Design the swinging half of a robot wrist, 200 a year. The datum is the wrist centre: the part turns about y and carries the tool's reducer toward -z.

It straddles a fixed head that reaches from y = -52 to +60, at 58 mm radius. The neck behind that head has a cast grease boss, 28 mm across at x = -108, z = 0, which reaches y = -56. The bending reducer's case bolts on at y = -82, with a 160 mm pilot 16 mm long and twelve M8 on 192 mm. The tool reducer sits at z = -150, with a 110 mm pilot and eight M8 at (±72, ±45) and (±45, ±70).

Two meshing gears of 96 mm run in grease between y = 83 and 102, on axes at z = 0 and -92. Each shaft has a bearing sleeve of 51 mm, whose 78 mm flange sits at y = 77 on four M5 on 68 mm. The upper sleeve also enters a bearing in the fixed head. A mitre pair meshes at z = -92 on the tool axis.

The bending drive peaks at 2,000 N m. A pin gauge sets the bending and the tool axis to zero; it needs a 6 mm hole for each in this part, at (0, -70, 106) and (-66, 0, -143).

Ring, gear case and the bridge between them are one ductile iron sand casting, so no bolted joint lies between the two reducers. Cores form the gear rooms and the hollow for the lower mitres.

The torque enters on the reducer's side. That leg is 21 mm thick and 132 mm wide at its narrowest: 2,000 N m / 61,000 mm³ = 33 MPa. The inner faces stand at y = -59 and +63, which leaves 7 and 3 mm beside the fixed head. The neck's grease boss sets the first of them: the ring passes it with 3 mm between them. Both faces stay as cast, and with the ring's at y = -57 there would be only 1 mm, so that they could rub.

Inside the ring's bore the bridge is cut back to y = -57. It comes within 61 mm of the bending axis there, and the reducer's carrier, which stays with the fixed head, is 130 mm across as far as y = -58. The 150 mm bore therefore runs 2 mm past the ring's inner face, which leaves 1 mm between two machined faces.

The two sleeve bores differ on purpose. The lower one is a 51 mm fit. The upper one is 0.2 mm larger, because its sleeve is already centred by the bearing in the head, and a second fit would fight the reducer's own bearings.

The gear rooms are 104 mm across at the mouth and, with their draft, stay at least 3 mm clear of the teeth. The case is open at y = 107 for a screwed cover, so gears go in from outside. Two tapped ways serve the grease of the lower mitres and the tool reducer; the gear rooms are filled through two plugs in the cover.

The model, in FreeCAD:

```python
"""Wrist fork."""

import FreeCAD as App
import Part
from FreeCAD import Vector
from math import asin, atan2, cos, hypot, radians, sin, tan

X, Y, Z = Vector(1, 0, 0), Vector(0, 1, 0), Vector(0, 0, 1)
FORK_RING_R, FORK_FOOT, CASE_HALF = 106, -150, 61
FORK_NEAR, FORK_INNER_NEAR, FORK_INNER_FAR, CASE_FLOOR, FORK_FAR = -82, -59, 63, 77, 107  # crosswise
BRIDGE_NEAR = -57  # the bridge's end inside the ring's bore, 1 clear of the bending reducer's carrier
MODULE = 2
SIDE_TEETH = 46
CROSS_DROP = MODULE * SIDE_TEETH
DRAFT, STOCK = 1, 3  # of sand castings
O_RING_ROOM = 2
PITCH = {3: 0.5, 4: 0.7, 5: 0.8, 6: 1, 8: 1.25, 10: 1.5, 12: 1.75, 16: 2, 20: 2.5}


def facing(at, out):
    """The placement of a face through at, looking along out."""
    out = Vector(*out)
    out.normalize()
    along = Y if abs(out.x) > 0.99 else X
    return App.Placement(Vector(*at), App.Rotation(along, out.cross(along), out, "ZXY"))


def polar(r, angle):
    return (r * cos(radians(angle)), r * sin(radians(angle)))


def circle_of(count, d, start=0):
    return [polar(d / 2, start + 360 * k / count) for k in range(count)]


def corners_of(u, v):
    return [(u, v), (-u, v), (-u, -v), (u, -v)]


def belt(*circles):
    """The outline (x, z) that runs anticlockwise round circles (u, v, r); r = 0 is a sharp corner."""
    runs = []
    for (u0, v0, r0), (u1, v1, r1) in zip(circles, circles[1:] + circles[:1]):
        heading = atan2(v1 - v0, u1 - u0) + asin((r0 - r1) / hypot(u1 - u0, v1 - v0))
        out = Vector(sin(heading), 0, -cos(heading))
        runs.append((Vector(u0, 0, v0) + out * r0, Vector(u1, 0, v1) + out * r1, out))
    edges = []
    for k, (start, end, out) in enumerate(runs):
        edges.append(Part.LineSegment(start, end).toShape())
        u, v, r = circles[(k + 1) % len(circles)]
        onward, _, next_out = runs[(k + 1) % len(runs)]
        if r:
            middle = out + next_out
            middle.normalize()
            edges.append(Part.Arc(end, Vector(u, 0, v) + middle * r, onward).toShape())
    return Part.Wire(edges)


def polygon(corners, y=0):
    """A closed polygon of corners (x, z)."""
    points = [Vector(u, y, v) for u, v in corners]
    return Part.makePolygon(points + points[:1])


def prism(wire, start, end):
    """The outline (x, z) drawn from start to end along Y."""
    return Part.Face(wire.translated(Y * start)).extrude(Y * (end - start))


def round_prism(d, start, end, draft=0, z=0):
    """A disc drawn from start to end along Y, narrowing by draft."""
    height = abs(end - start)
    at, axis = Vector(0, start, z), Y if end > start else -Y
    if draft:
        return Part.makeCone(d / 2, d / 2 - height * tan(radians(draft)), height, at, axis)
    return Part.makeCylinder(d / 2, height, at, axis)


def spun(*side):
    """The outline (radius, height) revolved about Z."""
    return Part.Face(polygon(side)).revolve(Vector(0, 0, 0), Z, 360)


def holes(plane, spots, *side):
    """Like holes in one face."""
    hole = spun((0, 0), *side)
    return Part.makeCompound([
        hole.transformed((plane * App.Placement(Vector(u, v, 0), App.Rotation())).toMatrix()) for u, v in spots
    ])


def tapped(plane, spots, m, depth, pitch=0, through=False):
    pitch = pitch or PITCH[m]
    d = round(m - pitch, 1)
    drilled = depth + (0.5 if through else 3 * pitch)
    return holes(plane, spots, (m / 2, 0), (m / 2, -depth), (d / 2, -depth), (d / 2, -drilled), (0, -drilled - 0.3 * d))


def seat(plane, d, depth, lead=0.5):
    """A bored seat with its lead-in."""
    r = d / 2
    mouth = [(r + lead, 0), (r, -lead)] if lead else [(r, 0)]
    return holes(plane, CENTRE, *mouth, (r, -depth), (0, -depth))


def mastering(at, out):
    """One of an axis's two holes; the pins of the mastering gauge enter both only at zero."""
    return holes(facing(at, out), CENTRE, (3, 0), (3, -8), (0, -8 - 0.3 * 6))


J5_CASE_BOLTS = circle_of(12, 192, 15)
SLEEVE_BOLTS = circle_of(4, 68, 45)
J6_CASE_BOLTS = corners_of(72, 45) + corners_of(45, 70)
GEAR_COVER_BOLTS = corners_of(45, CROSS_DROP / 2 + 42) + [(50, 0), (-50, 0)]
CENTRE = [(0, 0)]
FORK_RING_FACE, FORK_FOOT_FACE = facing((0, FORK_NEAR, 0), (0, -1, 0)), facing((0, 0, FORK_FOOT), (0, 0, -1))
FORK_CASE_FACE = facing((0, FORK_FAR, -CROSS_DROP / 2), (0, 1, 0))
SLEEVE_FACES = [facing((0, CASE_FLOOR, z), (0, 1, 0)) for z in (0, -CROSS_DROP)]
CASE_H = 2 * (-FORK_FOOT - CROSS_DROP / 2)
FORK_RING_TAPS = tapped(FORK_RING_FACE, J5_CASE_BOLTS, 8, FORK_INNER_NEAR - FORK_NEAR + 3)
FORK_FOOT_TAPS = tapped(FORK_FOOT_FACE, J6_CASE_BOLTS, 8, 15)
FORK_COVER_TAPS = tapped(FORK_CASE_FACE, GEAR_COVER_BOLTS, 6, 14)
FORK_SLEEVE_TAPS = [tapped(face, SLEEVE_BOLTS, 5, 7.5) for face in SLEEVE_FACES]
SLEEVE_PILOT, SLEEVE_FLANGE_D, SLEEVE_CORE, J5_PILOT_L, BRIDGE_R = 51, 78, 44, 16, 31
FORK_GREASE = [tapped(facing((side * 33, 0, -85), (side * 1.55, 0, 1)), CENTRE, 10, 14, pitch=1, through=True) for side in (1, -1)]  # grease inlet and outlet of the tool reducer and the lower mitres
FORK_JIG_HOLES = [*FORK_GREASE, mastering((0, FORK_NEAR + 12, FORK_RING_R), (0, 0, 1)), mastering((-66, 0, FORK_FOOT + 7), (-1, 0, 0))]
FORK_CUTS = [
    round_prism(2 * FORK_RING_R + 4, FORK_NEAR, FORK_NEAR - STOCK - 1),
    seat(FORK_RING_FACE, 160, J5_PILOT_L + O_RING_ROOM),
    seat(facing((0, FORK_NEAR + J5_PILOT_L + O_RING_ROOM, 0), (0, -1, 0)), 150, BRIDGE_NEAR - FORK_NEAR - J5_PILOT_L - O_RING_ROOM, lead=0),  # it cuts the bridge back too
    FORK_RING_TAPS,
    Part.makeBox(2 * CASE_HALF + 4, STOCK + 1, CASE_H + 10, Vector(-CASE_HALF - 2, FORK_FAR, -CROSS_DROP / 2 - CASE_H / 2 - 5)),
    *[seat(facing((0, CASE_FLOOR + STOCK, z), (0, 1, 0)), SLEEVE_FLANGE_D + 4, STOCK, lead=0) for z in (0, -CROSS_DROP)],
    *[seat(face, SLEEVE_PILOT + 6, O_RING_ROOM) for face in SLEEVE_FACES],
    seat(SLEEVE_FACES[0], SLEEVE_PILOT + 0.2, CASE_FLOOR - FORK_INNER_FAR + 1, lead=0),  # the upper sleeve is centred by the bearing in the fixed head
    seat(SLEEVE_FACES[1], SLEEVE_PILOT, CASE_FLOOR - 10, lead=0),
    *FORK_SLEEVE_TAPS,
    FORK_COVER_TAPS,
    Part.makeBox(180, 200, STOCK + 1, Vector(-90, (FORK_NEAR + FORK_FAR) / 2 - 100, FORK_FOOT - STOCK - 1)),
    seat(FORK_FOOT_FACE, 110, 7),
    FORK_FOOT_TAPS,
]
BRIDGE_ROOM = belt((-32, -124, 8), (32, -124, 8), (0, -CROSS_DROP, 21))


def drafted_leg(start, end, foot):
    """The leg's near side, narrowing from start to end; its inner corners grow into cones."""
    height = start - end
    t = height * tan(radians(DRAFT))
    column = Part.makePolygon([
        Vector(-66, start, foot), Vector(66, start, foot), Vector(66 - t, end, foot), Vector(-66 + t, end, foot), Vector(-66, start, foot)
    ])
    middle = Part.makeBox(132, height, 56, Vector(-66, end, -112))
    slant = hypot(10, 56)
    wings = []
    for side in (1, -1):
        middle = middle.cut(Part.makeCone(0, t, height, Vector(side * 66, start, -112), -Y))
        wide = [(side * 66, -112), (side * 74, -112), (side * 84, -56), (side * 66, -56)]
        narrow = [
            (side * 66, -112 + t),
            (side * (74 - t * (slant - 10) / 56), -112 + t),
            (side * (84 - t * slant / 56), -56),
            (side * 66, -56),
        ]
        wings.append(Part.makeLoft([polygon(wide, start), polygon(narrow, end)], True, True))
    return [Part.Face(column).extrude(Z * (-112 - foot)), middle, *wings]


def fork_casting():
    foot = FORK_FOOT - STOCK
    ring = round_prism(2 * FORK_RING_R, FORK_INNER_NEAR - 10, FORK_NEAR - STOCK, DRAFT)
    inner = round_prism(2 * FORK_RING_R, FORK_INNER_NEAR - 10, FORK_INNER_NEAR, DRAFT)
    inner = inner.makeFillet(4, [e for e in inner.Edges if e.CenterOfMass.y > FORK_INNER_NEAR - 1])
    leg = polygon([(-84, -56), (-74, -112), (-66, -112), (-66, foot), (66, foot), (66, -112), (74, -112), (84, -56)])
    pads = [inner, prism(leg, FORK_INNER_NEAR - 10, FORK_INNER_NEAR)]
    pads += drafted_leg(FORK_INNER_NEAR - 10, FORK_NEAR + 2, foot)
    pads.append(prism(belt((-66, foot, 0), (66, foot, 0), (56, -140, 10), (0, -CROSS_DROP, BRIDGE_R), (-56, -140, 10)), FORK_INNER_NEAR, FORK_INNER_FAR))  # bridge round the lower mitres
    for side in (1, -1):  # bolt lugs
        lug = prism(polygon([(-87, foot), (87, foot), (87, -124), (74, -113), (-74, -113), (-87, -124)]), side * 31, side * 59)
        pads.append(lug.makeFillet(8, [e for e in lug.Edges if e.BoundBox.YLength > 1 and e.CenterOfMass.z > -130]))
    half, crown = CASE_HALF + 1, FORK_FOOT + CASE_H + 1
    sections = []
    for y in (FORK_INNER_FAR, FORK_FAR + STOCK):
        t = (y - FORK_INNER_FAR) * tan(radians(DRAFT))
        section = belt((-half + t, foot + t, 0), (half - t, foot + t, 0), (half - 31, crown - 31, 31 - t), (31 - half, crown - 31, 31 - t))
        sections.append(section.translated(Y * y))
    pads.append(Part.makeLoft(sections, True, True))
    casting = ring.multiFuse(pads).removeSplitter()

    pockets = [
        round_prism(146, FORK_NEAR - STOCK, FORK_INNER_NEAR, 2),
        prism(BRIDGE_ROOM, -45, 45),
    ]
    for z in (0, -CROSS_DROP):  # gear rooms
        pockets.append(round_prism(104, FORK_FAR + STOCK, CASE_FLOOR + STOCK, 2, z))
    pockets += [
        round_prism(SLEEVE_CORE, CASE_FLOOR + STOCK, FORK_INNER_FAR, 2),
        round_prism(SLEEVE_CORE, 0, FORK_FAR, z=-CROSS_DROP),
        Part.makeCylinder(27, -CROSS_DROP - 6 - foot, Vector(0, 0, foot)),
    ]
    for pocket in pockets:
        casting = casting.cut(pocket)
    return casting.removeSplitter()


fork = fork_casting()
for feature in FORK_CUTS + FORK_JIG_HOLES:
    fork = fork.cut(feature)

result = fork.removeSplitter()
Part.show(result)
```
